A carriage climbs a fixed, straight roller chain by means of a toothed wheel. The teeth tend to push the chain away, and your part backs it up from behind so that it stays in mesh.

Datum: an upright steel face on the carriage, at the height of the wheel's axis. The chain's centre plane runs 25.1 mm in front of this face. Its side plates are 14.6 mm deep, and the chain is 16 mm wide over them. The face has two M6 threads, 32 mm above and 32 mm below the datum, centred on the chain. Each takes a cap screw with a steel sleeve, 8 mm in diameter and 8 mm long, under its head.

The push is at most about 0.6 kN. The chain slides past at up to 78 mm/s, wet, oily and gritty. Sixty a year.

The chain's plates slide on this part, so it should wear before they do. Acetal slides well on steel, takes up little water and mills cleanly. At 60 a year a mould would not pay.

Thickness sets the mesh. From face to chain plates is 25.1 − 7.3 = 17.8 mm, and the block is 17.6 mm thick, leaving 0.2 mm to run in. At 90 mm long it supports more than five links of 15.9 mm pitch, so the chain can't bow away beside the wheel. Its 30 mm width covers the chain with 7 mm to spare on each side.

Plastic creeps under a tight screw. The holes are therefore 8.2 mm, for the steel sleeves, and the floor under each head is 8 mm thick, as long as the sleeve. The sleeve takes the clamping force, and the head's rim only keeps the block on. Recesses of 11 mm put the heads about 3.6 mm below the sliding face.

CAD program (FreeCAD, mm):

```python
"""Chain shoe. The origin is the datum on the steel face; y points up and z toward the chain."""

import FreeCAD as App
import Part
from FreeCAD import Vector

HEAVY = 9.53
SIDES = (-1, 1)  # below, above
CHANNEL_X = 52
BACK_X = -CHANNEL_X - HEAVY
LIFT_X = -120
RACK_PLATE_H = 14.6
RACK_REACH = 33.4
RACK_X = LIFT_X + RACK_REACH
SHOE, SHOE_SCREW_PITCH, SHOE_RECESS, SHOE_HOLE = (30, 90), 64, (11, 8), 8.2
SHOE_T = BACK_X - RACK_X - RACK_PLATE_H / 2 - 0.2


def holes(piece, d, spots, z0=-500, z1=500):
    return piece.cut([Part.makeCylinder(d / 2, z1 - z0, Vector(x, y, z0)) for x, y in spots])


def make_chain_shoe():
    spots = [(0, side * SHOE_SCREW_PITCH / 2) for side in SIDES]
    w, h = SHOE
    piece = Part.makeBox(w, h, SHOE_T, Vector(-w / 2, -h / 2, 0))
    piece = piece.makeFillet(4, [e for e in piece.Edges if e.BoundBox.ZLength > SHOE_T / 2])
    piece = holes(piece, SHOE_HOLE, spots)
    piece = holes(piece, SHOE_RECESS[0], spots, SHOE_RECESS[1])
    return piece


result = make_chain_shoe()
Part.show(result)
```
